- Carries a radio signal from a board behind a 10 mm acrylic panel to an antenna rod in front of it.
- Datum: the post's axis at the panel's outer face; z outward.
- A plastic mount covers it: bore 8 mm, 16.7 mm deep. In its sole is a pocket 2.7 mm deep, 13.4 mm wide, from x = −4.5 to +6.7, which can stop the post from turning.
- The rod leans 45° toward +x. Its shoulder, 5 mm across, arrives at x = 1.87, z = 13.87. Beyond it are 1.5 mm of relief and 6 mm of M4 thread. The mount's hole for the rod, 5 mm across, crosses the bore and runs on into the plastic, to 8.5 mm past the shoulder.
- The mount takes the rod's bending; the post takes the screwing torque.
- Panel hole: 4.5 mm. Behind the panel lie a 0.5 mm spacer, a 1.6 mm board and an M4 nut with washer, 4 mm high.
- Nothing may be soldered near the plastics.
- Sixteen a year.

Signal and threads both suit brass, and C360 turns cleanly from bar. The body is 7.9 mm across in the 8 mm bore and 16.5 mm high.

A collar, 13 mm across and 2.5 mm thick, bears on the panel. One side is milled flat at 4.45 mm from the axis. In the mount's pocket the post can therefore sit one way only, and it doesn't turn while the rod is screwed in.

The top is milled off at 45°, square to the rod, so the rod's shoulder seats on a full face and makes the contact. The M4 hole runs from there right through the body. That gives about 8.2 mm along its axis, enough for the 7.5 mm stud, and leaves no blind end to tap. As the hole slants, the upper edge of the stud's end still comes out of the body, to x = −4.5; the mount's rod hole leaves room for it there.

The M4 tail is 19 mm long. Panel, spacer, board and nut take 10 + 0.5 + 1.6 + 4 = 16.1 mm, so 2.9 mm are left for thick sheet. A nut makes the joint, with no solder.

The part in CadQuery (millimetres):

```python
"""Feed post. The rod screws into it and seats on its slanted flat; a nut on its tail joins it to the matching board."""

from math import sqrt
import cadquery as cq

MOUNT_W = 24
MOUNT_APEX = 28
MOUNT_EAVES = MOUNT_APEX - MOUNT_W / 2  # the rod's axis crosses the mount's middle at this height
ROD_LEAN = 45
ROD_MOUTH = MOUNT_W / 4 * sqrt(2)  # from there to where the rod leaves the gable
ROD_SOCKET = 11.5
ROD_THREAD = 4
FEED_D, FEED_TOP, FEED_X, FEED_PLAY = 8, 16.5, -4, 0.1
FEED_TAIL_D = 4
FEED_TAIL = 19
COLLAR_D = 13
COLLAR_T = 2.5
COLLAR_FLAT = 4.5

ROD_AXIS = cq.Location((0, 0, MOUNT_EAVES), (0, 1, 0), ROD_LEAN) * cq.Location((0, 0, ROD_MOUTH))  # in a mount: z runs out along the rod from the gable
FEED_FLAT = cq.Plane(cq.Location((-FEED_X, 0, 0)) * ROD_AXIS * cq.Location((0, 0, -ROD_SOCKET)))  # on a feed post: where the rod's shoulder bears

r, tail = (FEED_D - FEED_PLAY) / 2, FEED_TAIL_D / 2
post = (
    cq.Workplane("XZ")
    .polyline([
        (0, -FEED_TAIL), (tail - 0.5, -FEED_TAIL), (tail, 0.5 - FEED_TAIL), (tail, 0), (COLLAR_D / 2, 0), (COLLAR_D / 2, COLLAR_T), (r, COLLAR_T),
        (r, FEED_TOP - 0.3), (r - 0.3, FEED_TOP), (0, FEED_TOP),
    ])
    .close()
    .revolve(360, (0, 0), (0, 1))
)
collar_cut = (
    cq.Workplane("XY")
    .box(COLLAR_D, COLLAR_D, COLLAR_T, centered=(False, True, False))
    .translate((FEED_PLAY / 2 - COLLAR_FLAT - COLLAR_D, 0, 0))
)
flat_cut = cq.Workplane(FEED_FLAT).rect(2 * FEED_D, 2 * FEED_D).extrude(FEED_D)
rod_bore = cq.Workplane(FEED_FLAT).circle(ROD_THREAD / 2).extrude(-2 * FEED_D)

result = post.cut(collar_cut).cut(flat_cut).cut(rod_bore)
```
